- Keeps parts apart on the eccentric of a small pump. One sits between two ball bearings, the other between the upper bearing and a counterweight.
- Journal through it: 25.006 mm.
- Bearing inner ring: 32 mm outside; the outer ring and its seal, which swing relative to it, start at 32.6 mm.
- Between the bearings, staked lugs on each connecting rod stand 0.6 mm past the bearing's side, facing each other.
- At the counterweight, the rod's eye stands 1.2 mm past the bearing.
- Clamped by an M5 screw, up to 6 kN. Turns at 1400 rpm, dry.
- 3,000 a year.

Thickness is the real choice. Between the bearings the lugs take up 2 × 0.6 = 1.2 mm, so a 1 mm ring would let them touch. At 2 mm, 0.8 mm stays free there, and the same 0.8 mm remains between the rod's eye and the counterweight. One part serves both places.

The outside is 31.5 mm, which keeps it on the inner ring and off the outer. The bore is 25.2 mm, an easy slide over the journal. That leaves 280 mm² to carry 6 kN, about 21 MPa.

Rolled stainless sheet is already flat and parallel, so the ring is laser-cut from 2 mm stock and tumbled, with no turning.

The model, in CadQuery:

```python
"""Spacer."""

import cadquery as cq

SPACER_T = 2
SPACER_BORE = 25.2
SPACER_D = 31.5


bore = SPACER_BORE
outside = SPACER_D
height = SPACER_T

result = cq.Workplane("XY").circle(outside / 2).circle(bore / 2).extrude(height)
```
